Two gloved hands have to pull and steer a two-tonne crane by this part, the grip at the top of its tiller.

The tiller's stem is a box 60 mm wide and 50 mm deep, and ends 84 mm below the grip bar's centre line. The part joins the stem's two side faces. A flat strut, 25 mm wide and 5 mm thick, also ties the bar to the stem's end. It lies on the stem's side face, on the release lever's side, and so meets the bar 30 to 35 mm from its middle.

A release lever leaves one side of the stem 137 mm below the bar, reaches 122 mm from its pivot and swings up 35 degrees. Fingers must get round it, so keep the space between it and the bar open.

Design for 400 N fore and aft, shared by both hands. Leave no sharp ends, since people walk past it. The yearly need is 100.

A closed loop has no free ends and gives each hand a place on either side of the stem. I bend it in one piece from S235 tube, 28 mm across with a 2 mm wall, which a gloved hand can close round.

The grip bar is straight for 270 mm. At each end one 95 mm radius bend turns the tube back, and a straight leg slopes down at 28 degrees to the stem, which it meets about 258 mm below the bar. The lever thus lies inside the loop with room for fingers. Using the same radius twice means one bending tool.

Without help from the strut, each leg carries 200 N on a 258 mm lever, or 52 N m. The tube's modulus is 992 mm³, so the stress is about 52 MPa.

The legs are bent with spare length, and their ends are then milled to lie flat against the stem, 60 mm apart, for welding.

The part in FreeCAD (millimetres):

```python
"""Tiller loop."""

import math
import FreeCAD as App
import Part
from FreeCAD import Vector


def sin(degrees):
    return math.sin(math.radians(degrees))


def cos(degrees):
    return math.cos(math.radians(degrees))


BOTH = (-1, 1)
STEM = (50, 60, 3, 6)
LOOP_D = 28
LOOP_WALL = 2
LOOP_R = 95
LOOP_HALF = 135
LOOP_SLANT = 28
LOOP_LEG = (LOOP_HALF + LOOP_R * sin(LOOP_SLANT) - STEM[1] / 2) / cos(LOOP_SLANT) + LOOP_D / 2  # with stock for the mitre


def loop_rod(radius):
    """A solid rod along the tiller's loop, with its grip bar along x."""
    bar = Part.makeCylinder(radius, 2 * LOOP_HALF, Vector(-LOOP_HALF, 0, 0), Vector(1, 0, 0))
    parts = []
    for side in BOTH:
        circle = Part.makeCircle(radius, Vector(side * LOOP_HALF, 0, 0), Vector(1, 0, 0))
        disc = Part.Face(Part.Wire(circle))
        parts.append(disc.revolve(Vector(side * LOOP_HALF, -LOOP_R, 0), Vector(0, 0, -side), 180 - LOOP_SLANT))
        bend = Vector(side * (LOOP_HALF + LOOP_R * sin(LOOP_SLANT)), -LOOP_R - LOOP_R * cos(LOOP_SLANT), 0)
        along = Vector(-side * cos(LOOP_SLANT), -sin(LOOP_SLANT), 0)
        parts.append(Part.makeCylinder(radius, LOOP_LEG, bend, along))
    return bar.multiFuse(parts).removeSplitter()


loop = loop_rod(LOOP_D / 2).cut(loop_rod(LOOP_D / 2 - LOOP_WALL))
loop = loop.cut(Part.makeBox(STEM[1], 3 * LOOP_R, 2 * LOOP_D, Vector(-STEM[1] / 2, -4 * LOOP_R, -LOOP_D)))

result = loop.removeSplitter()
Part.show(result)
```
